- A robot's wrist harness, 11 mm thick, passes through the forearm joint beside a fixed pipe of 54.8 mm. The bores round it turn ±200° at up to 360°/s. This part keeps the harness off their edges and joints.
- Datum: the forearm's root face.
- Bores: 82 mm, in three pieces end to end, from 26 mm ahead of the datum, where the forearm widens, to 92 mm behind it.
- To hold it endways there is a groove 88 mm across, from 4 to 7 mm ahead of the datum. It is open from the front until the forearm is bolted on.
- Grease traces, no chips; years of rubbing.
- Yearly quantity: 1,500.

The harness needs 11 mm beside the pipe, so the bore must be at least 54.8 + 22 = 76.8 mm. I take 78, which leaves 11.6 mm a side. With 81.8 mm outside, the liner slips into the 82 mm bores, and its wall is 1.9 mm.

Acetal slides well dry, both on the harness's sleeve and in the metal bores. The part is turned from tube.

It is 121 mm long. It ends about 26 mm ahead of the datum and 95 mm behind it, so it covers both joints between the bores and stands 3 mm out past the rear edge, where the harness bends in. A collar 87.5 mm across and 2.9 thick lies in the 3 mm groove, so no screw or glue is needed.

CAD program (build123d, mm):

```python
"""Cable liner. z = 0 is its front end and +z points to the rear; the forearm's root face is at z = 25.9."""

import math
from collections import namedtuple
from build123d import *

Facing = namedtuple("Facing", "name way at size stock hole", defaults=(4, 0))
Bore = namedtuple("Bore", "name way at steps cored", defaults=(0,))
Reamed = namedtuple("Reamed", "name way points d depth recess", defaults=(None,))
Tapped = namedtuple("Tapped", "name way points d depth recess drill", defaults=(None, None))
Pocket = namedtuple("Pocket", "name way at corners depth")
Turned = namedtuple("Turned", "outside inside holes", defaults=((), ()))
WAYS = {"+X": (1, 0, 0), "-X": (-1, 0, 0), "+Y": (0, 1, 0), "-Y": (0, -1, 0), "+Z": (0, 0, 1), "-Z": (0, 0, -1)}
SPLAY = 9
LEANS = {"-Y up": -SPLAY, "-Y down": SPLAY, "+Y up": SPLAY, "+Y down": -SPLAY, "+Z back": -SPLAY, "-Z back": SPLAY}
WAYS |= {name: tuple(Vector(WAYS[name[:2]]).rotate(Axis.X, angle)) for name, angle in LEANS.items()}


def face(way, at=(0, 0, 0), turn=0):
    """The plane at a point that looks one way; turn is counted about the positive axis."""
    across = Vector(0, 1, 0) if way[1] == "X" else Vector(1, 0, 0)
    return Plane(at, across.rotate(Axis((0, 0, 0), WAYS["+" + way[1]]), turn), WAYS[way])


def oblong(u0, u1, v0, v1, radius=0):
    return [(u0, v0, radius), (u1, v0, radius), (u1, v1, radius), (u0, v1, radius)]


def tan(degrees):
    return math.tan(math.radians(degrees))


FINE_PITCH = {14: 1.5, 36: 1.25}
PITCH = {3: 0.5, 4: 0.7, 5: 0.8, 6: 1, 8: 1.25, 10: 1.5, 12: 1.75, **FINE_PITCH}
LEAD_IN = 0.5
DRILL_POINT = 140
J4_HOLLOW = 82
J4_PILOT = 88
LINER = Turned([(J4_HOLLOW - 0.2, 19), (J4_PILOT - 0.5, 21.9), (J4_HOLLOW - 0.2, 121)], [(J4_HOLLOW - 4, 121)])


def outline(corners):
    """A face inside corners (u, v) or (u, v, radius)."""
    points, arcs = [Vector(c[0], c[1]) for c in corners], []
    for k, corner in enumerate(corners):
        here, radius = points[k], corner[2] if len(corner) > 2 else 0
        back, on = (points[k - 1] - here).normalized(), (points[(k + 1) % len(points)] - here).normalized()
        half = math.radians(back.get_angle(on)) / 2
        reach, middle = radius / math.tan(half), radius / math.sin(half) - radius
        arcs.append((here + back * reach, here + (back + on).normalized() * middle, here + on * reach) if radius else (here,))
    edges = []
    for arc, following in zip(arcs, arcs[1:] + arcs[:1]):
        if len(arc) > 1:
            edges.append(Edge.make_three_point_arc(*arc))
        if (following[0] - arc[-1]).length > 1e-5:
            edges.append(Edge.make_line(arc[-1], following[0]))
    return Face(Wire(edges))


def prism(plane, corners, low, high):
    with BuildPart() as part:
        extrude(plane.offset(low) * outline(corners), high - low, dir=plane.z_dir)
    return part.part


def revolved(profile, way="+Z", at=(0, 0, 0)):
    """Corners (r, z) or (r, z, radius), turned about an axis."""
    with BuildPart() as part:
        revolve(Plane.XZ * outline(profile), Axis.Z)
    return face(way, at).location * part.part


def ring(inner, outer, low, high, way="+Z", at=(0, 0, 0)):
    return revolved(oblong(inner / 2, outer / 2, low, high), way, at)


def contour(steps, side):
    """The points (r, z) along turned steps, with a lead-in on each outer corner; side is 1 outside and -1 in a bore."""
    points, start = [], 0
    for k, (d, end) in enumerate(steps):
        drops = [side * (d - steps[j][0]) / 2 if 0 <= j < len(steps) else math.inf for j in (k - 1, k + 1)]
        first, last = (max(0, min(LEAD_IN, drop / 4, (end - start) / 4)) for drop in drops)
        points += [(d / 2 - side * first, start), (d / 2, start + first), (d / 2, end - last), (d / 2 - side * last, end)]
        start = end
    return list(dict.fromkeys(points))


def drill_depth(cut):
    """How deep the drill's full diameter goes."""
    if isinstance(cut, Tapped):
        return cut.drill or cut.depth + 2 * PITCH[cut.d]
    return cut.depth + isinstance(cut, Reamed)


def drill_size(cut):
    if isinstance(cut, Tapped):
        return round(cut.d - PITCH[cut.d] + 0.01, 1)
    return cut.d - 0.2 * isinstance(cut, Reamed)


FACE_MILL = 50


def cutters(cut):
    """The solids that a machined feature takes away."""
    if isinstance(cut, Facing):
        if isinstance(cut.size, tuple):
            u, v = (side / 2 for side in cut.size)
            return [prism(face(cut.way, cut.at), oblong(-u, u, -v, v, FACE_MILL / 2), 0, cut.stock + 1)]
        return [ring(0, cut.size, 0, cut.stock + 1, cut.way, cut.at)]
    if isinstance(cut, Pocket):
        return [prism(face(cut.way, cut.at), cut.corners, -cut.depth, 0)]
    if isinstance(cut, Bore):
        profile, top = [], 0
        for d, depth, *fit in cut.steps:
            profile += [(d / 2 + LEAD_IN, -top), (d / 2, -top - LEAD_IN)] if fit else [(d / 2, -top)]
            profile.append((d / 2, -depth))
            top = depth
        return [revolved([(0, 0), *profile, (0, -top)], cut.way, cut.at)]
    r, depth = drill_size(cut) / 2, drill_depth(cut)
    profile = [(0, cut.recess[1]), (cut.recess[0] / 2, cut.recess[1]), (cut.recess[0] / 2, 0)] if cut.recess else [(0, 0)]
    profile += [(cut.d / 2, 0), (cut.d / 2, -cut.depth), (r, -cut.depth), (r, -depth), (0, -depth - r / tan(DRILL_POINT / 2))]
    hole = revolved(list(dict.fromkeys(profile)))
    return [face(cut.way, p).location * hole for p in cut.points]


def machined(blank, cuts, rooms=()):
    """A blank less its cored rooms and its machined features, one after the other."""
    with BuildPart() as part:
        add(blank)
        for room in rooms:
            add(room, mode=Mode.SUBTRACT)
        for cut in cuts:
            add(cutters(cut), mode=Mode.SUBTRACT)
    return part.part


spec = LINER

inside = contour(spec.inside, -1) if spec.inside else [(0, 0), (0, spec.outside[-1][1])]

result = machined(revolved([*contour(spec.outside, 1), *reversed(inside)]), spec.holes)
```
